The bonnet of a robot mower is a painted skin, 2.8 mm thick. It needs a border in another colour that carries its edge and finishes the joint to the cover below.

With x rearward from the nose, y from the middle and z from the lawn (mm):

- The border's upper edge, level with the bonnet, runs through (22.5, 0, 133), (80, ±124, 145.5), (147, ±147, 164.5), (252, ±138, 210), (396, ±100, 278), (528, 0, 296.5).
- Its lower edge runs through (19, 0, 128.5), (78, ±128, 138.5), (147, ±152, 156), (257, ±146.5, 198.5), (397, ±113, 263), (531, 0, 290.5).
- The bonnet is bonded to it and has its own screws to the body, so the border carries only itself and knocks.
- It stands in sun and rain for years.
- 20,000 a year.

Years in the sun call for ASA, coloured through, so it needs no paint. It is one closed ring, injection moulded, so there is no joint to line up.

The outside is a plain bevel between the two given edges. Inboard of a 1.2 mm land the ring steps down 2.95 mm, which takes the 2.8 mm bonnet and 0.15 mm of glue, so both surfaces end level. The shelf reaches 7 mm in from the edge and gives the glue a band over 5 mm wide all round. It is 2.65 mm thick.

One gate on the lower edge of a flank keeps its mark out of sight. The melt then runs about 0.7 m each way before it meets, so the bevel's wall is 3.6 mm at its lower edge, more than strength needs. Toward the upper edge it grows to between 5 and 6 mm, or about 4 mm at the middle of the tail, because the rebate's corner lies behind it. That long flow is the point to prove in the first shots. Look there for sink marks on the bevel too, since its thick upper part cools last. There are no bosses, since the bonnet's own screws hold the bonded pair.

CAD program (build123d, mm):

```python
"""Bonnet frame."""

import math
from functools import cache
from itertools import accumulate
from build123d import *

UP = (0, 0, 1)
BONNET_WALL = 2.8
FRAME_WALL = 3.6
BONNET = [
    ((19, 0, 128.5), (22.5, 0, 133), (236, 0)),
    ((23, 39, 129), (26.5, 38, 134), (237, 12)),
    ((35, 73, 131.5), (38, 71, 136.5), (240, 23)),
    ((54, 104, 134.5), (57, 101, 140), (244, 32)),
    ((78, 128, 138.5), (80, 124, 145.5), (249, 39)),
    ((110, 145, 145.5), (111, 140, 153.5), (255, 45)),
    ((147, 152, 156), (147, 147, 164.5), (263, 50)),
    ((188, 153, 169.5), (188, 146, 180), (273, 53)),
    ((230, 150, 186.5), (228, 142, 197.5), (286, 55)),
    ((257, 146.5, 198.5), (252, 138, 210), (297, 56)),
    ((285, 139.5, 216.5), (280, 130, 231), (311, 56)),
    ((312, 132.5, 235), (306, 121.5, 253), (326, 56)),
    ((331, 128, 246), (325, 115, 265), (340, 55)),
    ((355, 122, 253), (350, 109, 271), (359, 54)),
    ((397, 113, 263), (396, 100, 278), (396, 49)),
    ((447, 101, 272.5), (446, 90, 283.5), (438, 41)),
    ((492, 89, 281), (490, 80, 288), (472, 33)),
    ((517, 77, 286), (514, 71, 291), (488, 27)),
    ((528, 55, 288.5), (525, 52, 293), (495, 19)),
    ((530.5, 27, 290), (527.5, 26, 295), (498, 10)),
    ((531, 0, 290.5), (528, 0, 295.5), (499, 0)),
]
CROWN = [(22.5, 133), (57, 157), (91, 179), (125, 200), (159, 220.5), (193, 239), (228, 254), (262, 262.5), (330, 273), (430, 286), (528, 296.5)]  # x, z on the centre line
CROWN_POWER = 3.2
FRAME_LAND, FRAME_FLANGE, FRAME_SHELF = 1.2, 2.8, 7


def pair(*solids):
    return [*solids, *(s.mirror(Plane.XZ) for s in solids)]


def lines_of(rows):
    """The feature lines of a table with one row a station, from nose to tail on the right flank."""
    return [[Vector(*row[k]) for row in rows] for k in range(len(rows[0]))]


def stations(lines):
    steps = [sum((line[k + 1] - line[k]).length for line in lines) / len(lines) for k in range(len(lines[0]) - 1)]
    return [0, *accumulate(steps)]


def curve(line, at):
    """The spline through a feature line; it meets the centre plane squarely."""
    ends = [(line[1] - line[0]) / at[1], (line[-1] - line[-2]) / (at[-1] - at[-2])]
    ends = [way if abs(point.Y) > 0.01 else Vector(0, math.copysign(way.length, way.Y), 0) for way, point in zip(ends, (line[0], line[-1]))]
    return Edge.make_spline(line, ends, parameters=at, scale=False)


def normals(line, slopes):
    """The upward normals along a feature line, where the skin runs inboard by slopes."""
    ways = [Vector(0, 1, 0), *((b - p).normalized() + (p - a).normalized() for a, p, b in zip(line, line[1:], line[2:])), Vector(0, -1, 0)]
    return [slope.cross(way).normalized() for slope, way in zip(slopes, ways)]


def sunk(lines, depth):
    """The same feature lines, a wall's depth under the skin."""
    slopes = [[q - p for p, q in zip(a, b)] for a, b in zip(lines, lines[1:])]
    sides = [(normals(line, slopes[max(k - 1, 0)]), normals(line, slopes[min(k, len(slopes) - 1)])) for k, line in enumerate(lines)]
    return [[p - (m + n) * (depth / (1 + m.dot(n))) for p, m, n in zip(line, *side)] for line, side in zip(lines, sides)]


def skin(bands, at):
    """Faces of both flanks. A band of two lines is a facet, one of more lines a smooth surface."""
    faces = []
    for band in bands:
        edges = [curve(line, at) for line in band]
        faces += [Face.make_surface_from_curves(*edges)] if len(band) == 2 else Shell.make_loft([Wire([e]) for e in edges]).faces()
    return pair(*faces)


def facets(lines):
    return [list(two) for two in zip(lines, lines[1:])]


def sewn(faces):
    solid = Solid(Shell(faces))
    return solid if solid.volume > 0 else Solid(solid.wrapped.Reversed())


def blend(table, x):
    """A smooth value through the rows (x, value) of a table."""
    k = min(max(sum(row[0] <= x for row in table) - 1, 0), len(table) - 2)
    slope = lambda i: (table[min(i + 1, len(table) - 1)][1] - table[max(i - 1, 0)][1]) / (table[min(i + 1, len(table) - 1)][0] - table[max(i - 1, 0)][0])
    step = table[k + 1][0] - table[k][0]
    t = (x - table[k][0]) / step
    return (1 - t) ** 2 * ((1 + 2 * t) * table[k][1] + t * step * slope(k)) + t * t * ((3 - 2 * t) * table[k + 1][1] + (t - 1) * step * slope(k + 1))


def crown(x, y, depth=0.0):
    """The point of the bonnet over (x, y), or so deep under it. It falls from the centre line to the frame."""
    fall = [(px, math.log((blend(CROWN, px) - pz) / py**CROWN_POWER)) for _, (px, py, pz), _ in BONNET[2:-2]]
    height = lambda u, v: blend(CROWN, u) - math.exp(blend(fall, min(max(u, fall[0][0]), fall[-1][0]))) * abs(v) ** CROWN_POWER
    normal = Vector(height(x - 1, y) - height(x + 1, y), height(x, y - 1) - height(x, y + 1), 2).normalized()
    return Vector(x, y, height(x, y)) - normal * depth


def crown_line(inboard, share=0.0, depth=0.0):
    """A line at the crown's height: so far inboard of the frame's edge, and that share of the way to the third line of BONNET."""
    _, edge, centre = lines_of(BONNET)
    ways = [Vector(UP).cross(-way) for way in (Vector(0, 1, 0), *(b - a for a, b in zip(edge, edge[2:])), Vector(0, -1, 0))]
    start = [p + way.normalized() * inboard for p, way in zip(edge, ways)]
    return [crown(p.X + (q.X - p.X) * share, p.Y + (q.Y - p.Y) * share, depth) for p, q in zip(start, centre)]


@cache
def bonnet_form():
    shares = (0, 0.15, 0.35, 0.55, 0.78, 1)
    outer, inner = ([crown_line(FRAME_LAND + 0.3, share, depth) for share in shares] for depth in (0, BONNET_WALL))
    return [outer, [outer[-1], inner[-1]]], [[outer[0], inner[0]], inner], stations(lines_of(BONNET)[:2])


@cache
def bonnet_frame_form():
    """The bevelled border, with a rebate into which the bonnet is bonded."""
    foot, top = lines_of(BONNET)[0], crown_line(0)
    seat, under = BONNET_WALL + 0.15, BONNET_WALL + FRAME_FLANGE
    upper = [foot, top, crown_line(FRAME_LAND), crown_line(FRAME_LAND + 0.1, depth=seat), crown_line(FRAME_SHELF, depth=seat), crown_line(FRAME_SHELF + 0.2, depth=under)]
    lower = [foot, sunk([foot, top], FRAME_WALL)[0], crown_line(FRAME_LAND + 1, depth=under), upper[-1]]
    return facets(upper), facets(lower), bonnet_form()[2]


upper, lower, at = bonnet_frame_form()
with BuildPart() as frame:
    add(sewn(skin(upper + lower, at)))

result = frame.part
```
